We need the front half of a toy robot's left arm: a chunky, armoured-looking arm with a closed fist that swings at the shoulder as one stiff piece. x is to the figure's left, y backward, z up from the floor under its centre, in mm.

- The halves meet at y = 0. The rear half is fixed by 2.6 × 8 mm screws from behind, at x/z 61.5/149 and 68.6/117.5. Their pilots start at y −4 and −6.
- The shoulder axis passes x 44.55, z 140 and rises 10 degrees outward. The torso there is a flat wall 2.2 thick, square to the axis, with a 12.25 bore split at y = 0.
- This half alone drives a click wheel with a 5.91 square hole, 4 thick, its middle 6.45 inside the torso's face.
- A load of 90 N down at x 68.6, z 97.4 must not break it.
- Stay within x 107, above z 70 and ahead of y 0 by 45 at most.
- 100,000 a year, no paint.

The split runs through the shoulder axis, so the pivot can be moulded on the arm without slides. I use ABS coloured through, with 2.2 mm walls. In the fist, a plain hemisphere of 11.4 mm radius would leave only 0.6 mm under the groove between the second and third fingers, counted from the parting, and 0.8 mm between the first and second. A drop could crack it there and leave sharp edges, so the hollow steps in with the fingers and stays at least 2.2 mm inside their skin. The rear half's fist needs the same, and I ask its designer for these steps, each a half spheroid: radii of 11.4, 9.1, 6.3 and 3 mm that start 0, 3, 6.6 and 9.4 mm from the parting and reach 4.2, 7.6, 10.4 and 12.2 mm from it.

This half carries half of a 12 mm journal with a 7.8 mm bore, and a flange of 8.1 mm radius that sits behind the torso's wall. The load acts about 24 mm from the wall's outer face, so the whole journal sees 90 × 24 / 139 mm³ = 16 MPa. With the arm hanging it lies in the parting plane, so the seam is not asked to hold. Two ribs lead the bending into the shell.

The click wheel's 6 mm square is moulded whole on this half and runs through the journal's 2.8 mm end wall, so its torque never crosses the seam.

Two posts take the screws. A tongue 1.2 mm high along the inner rim locates the rear half.

Shoulder guard, forearm, cuff and ribbed fist all face the draw. Studs, a side fin and a V groove 0.95 mm deep give the armoured look without extra parts.

The part in build123d (millimetres):

```python
"""Left arm front."""

import math
from functools import cache
from itertools import accumulate
from build123d import *

WALL = 2.2
SLOPE = math.tan(math.radians(1.5))  # draft of the skins
RIB_DRAFT = 0.8
RIB_SLOPE, PIN_SLOPE = math.tan(math.radians(RIB_DRAFT)), math.tan(math.radians(0.6))
CONE = math.tan(math.radians(4))  # ring faces that lie along the pull lean by this
PLAY = 0.25
LIP_H, LIP_W = 1.2, 0.95
POST_R = 2.7
PILOT_R = 1.05
JOURNAL_R, JOURNAL_BORE_R, COLLAR, FLANGE_R, FLANGE_T, STUB = 6, 3.9, 7.2, 8.1, 1.8, 6
JOURNAL_END = 2.8  # the wall that closes a journal, and holds the root of the click wheel's square
WHEEL_T = 4
WHEEL_GAP = 0.1
SHOULDER_X = 44.55
SHOULDER_Z = 140
SHOULDER_TILT = 10
GUARD = [
    (50.4, 124.7, 0.86), (54.6, 126.6, 0.88), (61, 133.2, 0.9), (68, 140.7, 0.9), (75, 148.2, 0.9), (81, 154.3, 0.8),
    (82.6, 157.8, 0.7), (80.8, 161.2, 0.64), (74.7, 164.6, 0.6), (64.4, 166.4, 0.58), (52.6, 163.5, 0.58), (45.5, 159.4, 0.62),
    (43, 155.4, 0.7), (43.7, 149.5, 0.78), (45.3, 140.4, 0.85), (46.8, 131.8, 0.88), (47.7, 127.2, 0.88),
]
GUARD_CROWN, GUARD_DEPTH = (60.5, 142), 18
GUARD_STUDS, STUD_R = [(51.8, 136.6), (58.8, 144.6), (66.5, 152.2), (74.2, 159.4)], 2.2
UPPER_ARM = [
    (55, 120.4, 0.7), (66, 123, 0.6), (75, 130, 0.6), (76.8, 137.4, 0.6), (73, 145.6, 0.6),
    (66, 150, 0.6), (56, 142, 0.6), (51.8, 129, 0.75), (52, 123.4, 0.75),
]
FOREARM_X, CUFF_Z, CUFF_R, CUFF_TUBE, KNOB_R = 68.6, 97.4, 17.5, 4.2, 6
FOREARM = [(17.4, 96), (18.9, 103), (19.6, 111), (19.2, 121), (17.7, 131), (15.4, 140), (12, 148)]  # radius, z
ELBOW_Z, ELBOW_TILT = 135.4, 32
PANEL_LINE, PANEL_LINE_W, PANEL_LINE_DEPTH = [(62.2, 134), (63.4, 114.5), (73.5, 110.5), (73.8, 99)], 1.6, 0.95
FIN_X, FIN_Z, FIN_R, FIN_T = 83.2, 121, 12.6, 6.8
FIST_X, FIST_Z, FIST_SQUEEZE = 65.2, 92.6, 0.76
SHIELD = [(0, 77.6), (8, 79.2), (15.4, 84.4), (19.4, 91.4), (20.4, 97.6)]  # radius, z
KNUCKLE_Z, KNUCKLE_SIZE = 94.2, (10.6, 17, 17.6)
FINGERS = [(13.8, 0.8, 5.6), (11.5, 5.2, 4.6), (8.7, 8.8, 3.8), (5.4, 11.6, 2.8)]  # radius, depth, crown
ARM_SCREWS = [(61.5, 149, -4), (68.6, 117.5, -6)]
FORWARD = (0, -1, 0)
SHOULDER = Plane((SHOULDER_X, 0, SHOULDER_Z), Vector(0, 0, -1).rotate(Axis.Y, -SHOULDER_TILT), FORWARD)
THRUST = 0.35  # between a flange and its wall


def polygon(*points):
    return Face(Wire.make_polygon(points))


def curved(points):
    """The face between a smooth curve of (radius, height) and the axis."""
    with BuildSketch() as sketch:
        with BuildLine():
            Spline(*points)
            Polyline(points[-1], *[(0, p[1]) for p in (points[-1], points[0]) if p[0]], points[0])
        make_face()
    return sketch.face()


def peg(x, z, radius, tip, root, slope=RIB_SLOPE):
    """A round pin along y, of that radius at its tip and thicker toward its root."""
    length, seat = abs(root - tip), Plane((x, tip, z), (1, 0, 0), (0, root - tip, 0))
    return Solid.make_cone(radius, radius + slope * length, length, seat) if slope else Solid.make_cylinder(radius, length, seat)


def rib(x, z, width, height, tip, root, frame=Plane.XZ, slope=RIB_SLOPE):
    """A block along y, of that size at its tip and thicker toward its root; x and z lie in frame."""
    more = 2 * slope * abs(root - tip)
    ends = [frame * Pos(x, z, -y) * Wire.make_rect(width + d, height + d) for y, d in ((tip, 0), (root, more))]
    return Solid.make_loft(ends, ruled=True)


def turned(profile, frame=Plane.XZ, arc=180):
    """A (radius, height) face turned about the frame's y axis; 180 degrees give the front half."""
    return Solid.revolve(frame * profile, arc, Axis(frame.origin, -frame.y_dir))


def upright(x):
    return Plane((x, 0, 0), (1, 0, 0), FORWARD)


def squeezed(body, x=1.0, y=1.0):
    """A turned body made oval; its flat faces stay true planes."""
    faces = body.scale((x, y, 1), about=(0, 0, 0)).faces()
    return Solid(Shell([Face(face.outer_wire()) if face.is_planar else face for face in faces]))


def bun(x, z, radius, crown, y=0.0, shank=0.0):
    """Half a spheroid that looks forward from y, on a drafted shank."""
    with BuildPart() as body:
        with BuildSketch(Plane(origin=(x, y, z))):
            with BuildLine():
                Bezier((0, -crown), (radius, -crown), (radius, 0), weights=[1, math.sqrt(0.5), 1])  # a quarter of an ellipse
                Polyline((radius, 0), *([(radius + shank * SLOPE, shank)] if shank else []), (0, shank), (0, -crown))
            make_face()
        revolve(axis=Axis((x, y, z), (0, 1, 0)))
    return body.solid()


def skin_y(body, x, z):
    """Where the front of a body lies at x, z."""
    return min(point.Y for point, _ in body.find_intersection_points(Axis((x, 0, z), FORWARD)))


def stud(body, x, z):
    return bun(x, z, STUD_R, 1.9, skin_y(body, x, z) + 0.4, shank=4.5)


def off_parting(edges):
    return ShapeList(edge for edge in edges if edge.bounding_box().min.Y < -0.1)


def inward(ring):
    """For each corner of an anticlockwise outline, the step that moves both its sides in by 1."""
    steps = []
    for a, b, c in zip(ring[-1:] + ring[:-1], ring, ring[1:] + ring[:1]):
        before, after = ((q - p).normalized().cross(Vector(0, 1, 0)) for p, q in ((a, b), (b, c)))
        steps.append((before + after) / (1 + before.dot(after)))
    return steps


def softened(ring, passes):
    for _ in range(passes):
        ring = [(a + b * 2 + c) / 4 for a, b, c in zip(ring[-1:] + ring[:-1], ring, ring[1:] + ring[:1])]
    return ring


def pillow(points, crown, depth, wall=0.0, base=0.0, flat=0.08, soften=2):
    """A cushion that rises from an outline of (x, z, fullness) to a small flat at its crown.
    Fullness 0.55 is an ellipse, 0.9 nearly square. With wall: the room inside it."""
    rim, top = [Vector(x, -base, z) for x, z, _ in points], Vector(crown[0], -base, crown[1])
    along = [0, *accumulate((b - a).length for a, b in zip(rim, rim[1:] + rim[:1]))]
    ways, rise = inward(rim), Vector(0, base + wall - depth, 0)
    rim = [point + way * wall for point, way in zip(rim, ways)]
    cheek = [point + (way * SLOPE * rise.length + rise) * full for point, way, (*_, full) in zip(rim, ways, points)]
    brow = softened([top + (point - top) * (flat + full * (1 - flat)) + rise for point, (*_, full) in zip(rim, points)], soften)
    cap = softened([top + (point - top) * flat + rise for point in rim], 3 * soften)
    sections = []
    for t in (k / 8 for k in range(9)):
        ring = [a * (1 - t) ** 3 + (b * (1 - t) + c * t) * 3 * t * (1 - t) + d * t**3 for a, b, c, d in zip(rim, cheek, brow, cap)]
        sections.append(Wire([Edge.make_spline(ring, periodic=True, parameters=along)]))
    return Solid.make_loft(sections)


def lips(room, groove=False, keep=lambda point: True):
    """Tongues along the rim of a front shell, or the rebates that take them in the rear shell."""
    rim = room.faces().filter_by(Plane.XZ).sort_by(Axis.Y)[-1]
    near, far, more, height = (-0.6, LIP_W + 0.16, 0.3, LIP_H + 0.15) if groove else (0.06, LIP_W + 0.06, 0, LIP_H)
    strips = []
    for edge in rim.outer_wire().edges():
        runs = [[]]
        for length in range(3, round(edge.length) - 2):
            runs[-1].append(length) if keep(edge @ (length / edge.length)) else runs.append([])
        for run in (r for r in runs if len(r) > 4):
            spots = [length / edge.length for length in (run[0] - more, *run[1:-1], run[-1] + more)]
            out = [(edge % spot).cross(Vector(0, 1, 0)) for spot in spots]
            side = -1 if rim.is_inside(edge @ spots[1] + out[1] * 0.3) else 1
            inner, outer = ([edge @ spot + way * side * d for spot, way in zip(spots, out)] for d in (near, far))
            sides = [Edge.make_spline(inner), Edge.make_line(inner[-1], outer[-1]), Edge.make_spline(outer), Edge.make_line(outer[0], inner[0])]
            strips.append(Solid.extrude(Face(Wire(sides)), (0, height, 0)))
    return strips


def clear_of(spots, distance):
    return lambda point: all(math.dist((point.X, point.Z), spot[:2]) > distance for spot in spots)


def posts(screws, root=-45):
    """The front shell's screw posts; root = 0 gives only what stands beyond the parting."""
    return [peg(x, z, POST_R, y, root) for x, z, y in screws if y > root]


def pilots(screws, room):
    """Pilot holes, cored down to the wall's level."""
    floors = [min(skin_y(room, x, z) + 1.5, y - 7.6) for x, z, y in screws]
    return [peg(x, z, PILOT_R - (y - floor) * PIN_SLOPE, floor, y + 1, PIN_SLOPE) for (x, z, y), floor in zip(screws, floors)]


def wheel_seat(bearing, drum=0.0):
    """How far the middle of a click wheel lies inside the bearing face."""
    return bearing + THRUST + FLANGE_T + drum + WHEEL_GAP + WHEEL_T / 2


def journal(frame, bearing, shoulder, drum=0.0):
    """Half of a limb's pivot: thrust collar, journal and retaining flange."""
    neck, end = -bearing - THRUST, -bearing - THRUST - FLANGE_T - drum
    lean = (FLANGE_R - JOURNAL_R) * CONE
    profile = [
        (0, 3), (shoulder, 3), (shoulder, PLAY + lean), (JOURNAL_R, PLAY), (JOURNAL_R, neck),
        (FLANGE_R, neck - lean), (FLANGE_R, neck - FLANGE_T + 2 * lean),
    ]
    if drum:
        profile += [(JOURNAL_R, neck - FLANGE_T + lean), (JOURNAL_R, end + 2 * lean)]
    return turned(polygon(*profile, (0, end)), frame)


def stub(frame, bearing, drum=0.0):
    """The cored square on a front shell's pivot, which carries the click wheel; it runs whole through the journal's end wall."""
    middle = -wheel_seat(bearing, drum)
    with BuildPart() as square:
        with BuildSketch(frame):
            with Locations((0, middle - 0.1 + JOURNAL_END / 2)):
                Rectangle(STUB, WHEEL_T + 0.2 + JOURNAL_END)
            chamfer(vertices().sort_by(Axis.Y)[:2], 0.4)
        extrude(amount=STUB / 2, both=True, taper=0.5)
        ends = square.faces().filter_by(Plane.XZ).edges().sort_by(Axis(frame.origin, frame.y_dir))[:2]
        chamfer(ends, 0.3)
        add(rib(0, middle - 0.1, 2.4, 1.5, -1, STUB, frame), mode=Mode.SUBTRACT)
    return square.solid()


def journal_floor(bearing, drum=0.0):
    """Where the inside of a journal's end wall lies from the bearing face."""
    return JOURNAL_END - bearing - THRUST - FLANGE_T - drum


def journal_bore(frame, bearing, reach, drum=0.0):
    floor = journal_floor(bearing, drum)
    return turned(polygon((0, floor), (JOURNAL_BORE_R, floor + 0.3), (JOURNAL_BORE_R, reach), (0, reach + 0.3)), frame)


def pivot_ribs(frame):
    """Two ribs inside a limb, which carry its pivot's bending into the shell."""
    return [rib(side * (COLLAR - 0.6), 6, 1.3, 12, -1.6, -40, frame) for side in (1, -1)]


@cache
def guard(wall=0.0):
    return pillow(GUARD, GUARD_CROWN, GUARD_DEPTH, wall)


def upper_arm(wall=0.0):
    return pillow(UPPER_ARM, (65, 134), 11.4, wall, flat=0.15)


def forearm(wall=0.0):
    tilt = math.radians(ELBOW_TILT)
    with BuildPart() as body:
        add(turned(curved([(r - wall, z) for r, z in FOREARM]), upright(FOREARM_X)))
        split(bisect_by=Plane((FOREARM_X, 0, ELBOW_Z - wall * 1.25), z_dir=(-math.sin(tilt), -2 * SLOPE, math.cos(tilt))), keep=Keep.BOTTOM)
        if not wall:
            fillet(off_parting(body.faces().sort_by(Axis.Z)[-1].edges()), 3.4)
    return body.solid()


def cuff(wall=0.0):
    tube, lean = CUFF_TUBE - wall, CUFF_R * CONE / 2
    with BuildSketch() as profile:
        with BuildLine():
            rim = CenterArc((CUFF_R, CUFF_Z), tube, -84, 168)
            Polyline(rim @ 1, (0, CUFF_Z + tube + lean), (0, CUFF_Z - tube - lean), rim @ 0)
        make_face()
    return turned(profile.face(), upright(FOREARM_X))


def hand(wall=0.0):
    """The back of the fist: a shield over its outer half."""
    shield = curved([(r - wall * share, z + wall * math.sqrt(1 - share**2)) for (r, z), share in zip(SHIELD, (0, 0.35, 0.75, 0.96, 1))])
    with BuildPart() as body:
        add(squeezed(turned(shield, upright(FIST_X - 0.8)), y=FIST_SQUEEZE))
        split(bisect_by=Plane((FIST_X + 2.4, 0, 0), z_dir=(1, 2 * SLOPE, 0)), keep=Keep.TOP)
    return body.solid()


def knuckles():
    """The band that ends the shield toward the fingers."""
    half_w, depth, half_h = KNUCKLE_SIZE
    with BuildPart() as band:
        with BuildSketch(mode=Mode.PRIVATE) as profile:
            Ellipse(half_h, half_w)
            split(bisect_by=Plane.YZ)
        add(squeezed(turned(profile.face(), Plane((FIST_X + 1.2, 0, KNUCKLE_Z), (0, 0, -1), FORWARD)), y=depth / half_h))
        split(bisect_by=Plane((FIST_X, 0, 0), z_dir=(1, 2 * SLOPE, 0)), keep=Keep.TOP)
        fillet(off_parting(band.faces().sort_by(Axis.X)[0].edges()), 0.9)
    return band.solid()


def panel_line():
    """The V groove that jogs down the front of the forearm."""
    barrel = turned(curved(FOREARM), upright(FOREARM_X))
    with BuildLine(Plane.XZ) as line:
        FilletPolyline(*PANEL_LINE, radius=2.2)
    sections = []
    for spot in (k / 40 for k in range(41)):
        at, across = line.line @ spot, (line.line % spot).cross(Vector(FORWARD)) * PANEL_LINE_W
        floor = at + Vector(0, skin_y(barrel, at.X, at.Z) + PANEL_LINE_DEPTH, 0)
        mouth = floor + Vector(FORWARD) * 2 * PANEL_LINE_DEPTH
        sections.append(Wire.make_polygon([floor, mouth + across, mouth - across]))
    return Solid.make_loft(sections)


@cache
def arm_skin():
    groove = panel_line()
    with BuildPart() as skin:
        add(forearm())
        add(groove, mode=Mode.SUBTRACT)
        add(upper_arm())
        add(guard())
        add([stud(guard(), x, z) for x, z in GUARD_STUDS])
        add(bun(FIN_X, FIN_Z, FIN_R, FIN_T))
        add(cuff())
        add([bun(FOREARM_X + side * (CUFF_R + 0.4), CUFF_Z, KNOB_R, 4.6) for side in (1, -1)])
        add(Pos(FOREARM_X - 1, -CUFF_R, CUFF_Z) * squeezed(bun(0, 0, KNOB_R - 0.2, KNOB_R - 0.2, shank=5.5), x=0.72))
        add(hand())
        add(knuckles())
        add([bun(FIST_X + 1.4, FIST_Z, radius, crown, -depth, depth) for radius, depth, crown in FINGERS])
        add(journal(SHOULDER, WALL, COLLAR))
    return skin.solid()


@cache
def arm_room():
    with BuildPart() as room:
        add(forearm(WALL))
        add(upper_arm(WALL))
        add(guard(WALL))
        add(bun(FIN_X, FIN_Z, FIN_R - WALL - 0.4, FIN_T - WALL))
        add(cuff(WALL))
        add(hand(WALL + 0.2))
        for radius, depth, crown in FINGERS:  # the hollow steps in with the fingers, a wall inside each; a step's shank ends within the step before
            foot = max(depth - WALL, 0)
            add(bun(FIST_X + 1.4, FIST_Z, radius - WALL - 0.2, depth + crown - WALL - foot, -foot, foot / 2))
    return room.solid()


def arm_lips(groove):
    return lips(arm_room(), groove, clear_of([(SHOULDER_X + 3, SHOULDER_Z)], 7))


@cache
def make_left_arm_front():
    with BuildPart() as room:  # posts and ribs
        add(arm_room())
        add(posts(ARM_SCREWS) + pivot_ribs(SHOULDER), mode=Mode.SUBTRACT)
    with BuildPart() as shell:
        add(arm_skin())
        add(stub(SHOULDER, WALL))
        add(room, mode=Mode.SUBTRACT)
        add(arm_lips(False))
        add([journal_bore(SHOULDER, WALL, 5), *pilots(ARM_SCREWS, arm_room())], mode=Mode.SUBTRACT)
    return shell.part


result = make_left_arm_front()
```
